Each hip of the robot has a rotary potentiometer that must swing with the thigh, while its shaft is held by the body. Design the arm that carries it.

With the hip's axis as datum, the arm is fixed to the end of a cross bar on the thigh. The bar's end is 6 mm wide and 25 mm high, centred 128.5 mm below the axis and 15.5 mm in front of it. It has two M3 threads, 7 mm above and below its middle. The potentiometer sits on the axis. Its case is 22 mm across; its threaded bush is 9.5 mm in diameter and 8 mm long, and takes a nut 2.4 mm thick.

The load is only the potentiometer, a flexible coupling and some cables tied along the arm, but any wobble shows up as a false angle. We need two a year.

Stiffness matters here, not strength, so the arm is a flat plate as thick as the bush allows. The bush is 8 mm long and the nut needs 2.4, which leaves 5.6; I take 5 mm plate in 6061.

The arm is 25 mm wide, enough to seat the 22 mm case. It leans forward by 15.5 mm on its way down, so it joins the axis to the bar without a bend. Its foot covers the bar's full 25 mm height, and two screws 14 mm apart keep it from turning. The head's corners are cut off by 7 mm.

The outline and the 9.7 mm hole for the bush are cut by laser, which needs no tooling for two pieces. The 3.2 mm screw holes are smaller than the plate's thickness, so they are drilled.

The part in FreeCAD (millimetres):

```python
"""Hip sensor arm."""

import FreeCAD as App
import Part
from FreeCAD import Vector

CLEAR = {3: 3.2, 4: 4.3, 5: 5.3, 6: 6.4}
PLATE_CORNER = 2
TUBE = 25
BAR = (6, 25)  # thick, high
BAR_Y = (TUBE + BAR[0]) / 2
BAR_END_SCREW = 7
THIGH_BAR = (128.5, -73, 19)  # along the link, inner end, outer end
ARM_T = 5
ARM_W = 25
ARM_CHAMFER = 7
POT_HOLE_D = 9.7


def cross(a):
    return [(-a, 0), (a, 0)]


def arm_outline(bar_at):
    """It leans from the joint's axis to the cross bar."""
    w, c, foot = ARM_W / 2, ARM_CHAMFER, bar_at + BAR[1] / 2
    points = [
        (BAR_Y - w, -foot),
        (BAR_Y + w, -foot),
        (BAR_Y + w, -bar_at),
        (w, 0),
        (w, w - c),
        (w - c, w),
        (c - w, w),
        (-w, w - c),
        (-w, 0),
        (BAR_Y - w, -bar_at),
    ]
    points.append(points[0])
    return Part.Face(Part.makePolygon([Vector(x, y, -ARM_T / 2) for x, y in points]))


def arm_holes(bar_at):
    return [(0, 0, POT_HOLE_D)] + [(BAR_Y, z - bar_at, CLEAR[3]) for z, _ in cross(BAR_END_SCREW)]


bar_at = THIGH_BAR[0]
foot = bar_at + BAR[1] / 2

arm = arm_outline(bar_at).extrude(Vector(0, 0, ARM_T))

# upright edges at the foot
corners = [
    e for e in arm.Edges
    if abs(e.CenterOfMass.y + foot) < 1e-4 and abs(e.CenterOfMass.z) < 1e-4
]
arm = arm.makeFillet(PLATE_CORNER, corners)

for x, y, d in arm_holes(bar_at):
    arm = arm.cut(Part.makeCylinder(d / 2, ARM_T + 2, Vector(x, y, -ARM_T / 2 - 1)))

result = arm
Part.show(result)
```
